A pallet truck's load wheels sit at the end of two legs that run under the forks. You have the leg: 600 a year, indoors.

Coordinates in mm: y from the fork heel toward the tips, z from the floor. The leg starts at the bulkhead, y -220. A sill is welded on top of it at z 75, as far as y -50. At the other end two wheel cheeks, 100 apart inside, begin at y 380 and hold the wheels' pivot at y 615. The wheels' rocker sweeps back to y 510.

The lowered fork covers the leg. It is 140 wide inside, and its top plate's underside is at z 80. Keep at least 20 above the floor.

In a skid with the load raised, the wheels push up with 9.1 kN per leg.

The weakest section is where the sill ends. The wheels' 9.1 kN acts 665 mm away, so the leg must carry 6.1 kN m in a depth of 55 mm at most.

A solid bar 100 x 50 mm has a section modulus of 41,700 mm3 and works at 145 MPa, well under the 335 MPa at which S355 of this thickness yields. A box section of the same size with 5 mm walls would reach about 270 MPa, too close to yield for a part that is loaded on every trip.

The bar's width fills the space between the wheel cheeks, which are welded to its sides. Its top at z 75 leaves 5 mm under the fork and its underside is 25 mm above the floor. It is 720 mm long and ends at y 500, 10 mm short of the rocker's sweep. Sawing a stock flat to length is all the shaping it needs, and the long edges are broken before welding.

The part in OpenSCAD (millimetres):

```openscad
// Leg. Here y starts at the bulkhead end, the brief's y -220, and z at the underside, 25 above the floor.

$fn = 96;

body_rear = -220;
leg_w = 100;
leg_h = 50;
leg_end = 500;

translate([-leg_w / 2, 0, 0])
    cube([leg_w, leg_end - body_rear, leg_h]);
```
